In a two-finger grapple jaw, the cylinder's rod pin is held on each side of the rod. This part is that holder. Distances run along the pin from the middle of the rod's eye.

- The eye ends at 55 mm and needs 2 mm of clearance.
- A link plate with a 101.5 mm hole stands from 61 to 86 mm.
- The jaw's side plate stands from 187 to 222 mm, with a 73.5 mm hole.
- Both holes are centred 0.75 mm above the pin's axis, so that the part lies in the bottom of them while it is welded.
- Pin: 59.85 mm, pushed in from outside. Its 72 mm head must find a seat at the side plate.
- An M12 bolt crosses the pin at 112 mm.
- Load: 73 kN across the pin, coming from the eye.
- The bore is finished after the jaw is welded.
- Two per grapple, 300 a year.

The load enters next to the eye, but the pin is fitted from the side plate 130 mm further out. One turned sleeve of S355 spans the gap and joins link plate and side plate.

It starts at 57 mm and is 165 mm long. The first 130 mm has a 100 mm diameter and sits in the link plate. Then it steps down to a 72 mm spigot, 35 mm long, which lies in the bottom of the side plate's hole and ends flush outside. The pin's 72 mm head covers that end.

Only the first 90 mm of bore is finished to 60 mm, because that is where the load is: 73 kN / (60 × 89 mm²) = 14 MPa. Beyond that the bore opens to 62 mm. After welding, only the short inner length has to be bored true, and the pin slides freely through the rest. That length is turned to 56 mm first, and bored to 60 mm in the welded jaw: turned straight to 60 mm, it would leave no metal to bore. Its inner mouth has a 3 mm chamfer, of which boring leaves 1 mm to lead the pin in.

A 13.5 mm cross hole, 55 mm from the inner end, takes the M12 bolt.

CAD program (build123d, mm):

```python
"""Rod boss of the two-finger jaw. z = 0 is its inner end, 57 from the middle of the rod's eye; z runs outward."""

from build123d import *

LEAD_IN = 1
RIM = 2
CYLINDER_PIN_D, EYE_D, EYE_W = 60, 100, 110
LUG_Y = EYE_W / 2 + 2
TINE_T = 35
NARROW_Y = 187
ROD_BOLT_Y = 112
ROD_RELIEF = (CYLINDER_PIN_D + 2, 90)  # a rod boss bears on its pin next to the eye only
ROD_HEAD_D = 72
BORE_STOCK = 4  # left on the bore's diameter, to be bored true in the welded jaw
CLEARANCE = {3: 3.4, 4: 4.5, 8: 9, 10: 11, 12: 13.5, 16: 17.5, 20: 22}


def half_section(*points):
    """The half section (radius, z) of a round piece."""
    with BuildSketch(Plane.XZ) as sketch:
        Polygon(*points, align=None)
    return sketch.sketch


def bore_line(d, z0, z1):
    """A through bore with both lead-ins, from z1 down to z0."""
    r = d / 2
    return [(r + LEAD_IN, z1), (r, z1 - LEAD_IN), (r, z0 + LEAD_IN), (r + LEAD_IN, z0)]


def rim_line(d, z0, z1, edge):
    """An outside diameter with both edges chamfered, from z0 up to z1."""
    r = d / 2
    return [(r - edge, z0), (r, z0 + edge), (r, z1 - edge), (r - edge, z1)]


def across(z):
    """The plane whose normal is the axis of a cross bolt at z."""
    return Plane.YZ.shift_origin((0, 0, z))


def rod_boss_line(inner_y, plate_t):
    """From the cylinder's eye out to the end of the spigot."""
    length = inner_y - LUG_Y
    return [*rim_line(EYE_D, 0, length, RIM)[:2], (EYE_D / 2, length), (ROD_HEAD_D / 2, length), *rim_line(ROD_HEAD_D, length, length + plate_t, LEAD_IN)[2:]]


outside = rod_boss_line(NARROW_Y, TINE_T)
bore = CYLINDER_PIN_D - BORE_STOCK
bolt = 12
bolt_z = ROD_BOLT_Y - LUG_Y
relief = ROD_RELIEF

length = outside[-1][1]
inside = bore_line(bore, 0, length)
if relief:
    inside[:2] = [*bore_line(relief[0], 0, length)[:2], (relief[0] / 2, relief[1]), (bore / 2, relief[1])]
mouth = LEAD_IN + BORE_STOCK / 2  # boring leaves LEAD_IN of it
inside[-2:] = [(bore / 2, mouth), (bore / 2 + mouth, 0)]
with BuildPart() as part:
    revolve(half_section(*outside, *inside), Axis.Z)
    if bolt:
        with Locations(across(bolt_z)):
            Hole(CLEARANCE[bolt] / 2)

result = part.part
```
